Two beams run along the top of a robot's guard frame, left and right, between a front and a rear cross member. They carry the roof, on which a stretcher rack stands.

- Gap between the cross members: 800 mm. These are 40 mm square, and the top faces must lie level for the roof.
- Roof: three M8 screws from above, at 70, 400 and 730 from the rear end.
- A side rail: two M8 screws from outboard, at 295 and 570 from the rear end, halfway up.
- Each screw gets a tapped round bar, 15.88 mm across and 40 long, welded in.
- Load: 3 kN downward, bumps included; take it at mid-length.
- Outdoors, in rain and mud.
- 50 a year. One version for both sides is preferred.

A square tube of 40 by 4 mm in S235 matches the cross members, so top and bottom faces run through and the ends need only a straight saw cut at 800 mm.

The tapped bars call for 16 mm holes. I drill them through both walls, which lets each bar be welded at both ends and makes the beam the same from either side. A left and a right beam then differ only in which way the bars face.

Bending is worst at the middle roof hole: 3,000 x 800 / 4 = 600 N m. With the tube's rounded corners counted, and the hole taken out of the top and bottom walls, the section modulus falls from 5,800 to about 3,700 mm3, and the stress is 162 MPa. That leaves room below 235, before counting the welded bar, which fills the hole again.

The part in build123d (millimetres):

```python
"""Roof beam. Drilled right through, so that it serves on either side.

x runs forward, and the rear end lies at x = -130; y = 0 and z = 0 are the middle of the tube.
"""

from build123d import *

POST = 40
POST_WALL = 4
POST_X = (-150, 690)
TUBE_BOSS_HOLE = 16
PANEL_X = (POST_X[0] + POST / 2, POST_X[1] - POST / 2)
RAIL_SCREW_X = (165, 440)
ROOF_SCREW_X = (-60, 270, 600)


def at_x(x):
    return Plane.YZ.offset(x)


def circles(centres, d, plane=Plane.XY, bore=0):
    with BuildSketch(plane) as sketch:
        with Locations(*centres):
            Circle(d / 2)
            if bore:
                Circle(bore / 2, mode=Mode.SUBTRACT)
    return sketch.sketch


def box_tube(w, h, wall, plane=Plane.XY):
    with BuildSketch(plane) as sketch:
        RectangleRounded(w, h, wall * 1.5)
        RectangleRounded(w - 2 * wall, h - 2 * wall, wall * 0.5, mode=Mode.SUBTRACT)
    return sketch.sketch


with BuildPart() as beam:
    extrude(box_tube(POST, POST, POST_WALL, at_x(PANEL_X[0])), PANEL_X[1] - PANEL_X[0])
    extrude(circles([(x, 0) for x in ROOF_SCREW_X], TUBE_BOSS_HOLE), POST, both=True, mode=Mode.SUBTRACT)
    extrude(circles([(x, 0) for x in RAIL_SCREW_X], TUBE_BOSS_HOLE, Plane.XZ), POST, both=True, mode=Mode.SUBTRACT)

result = beam.part
```
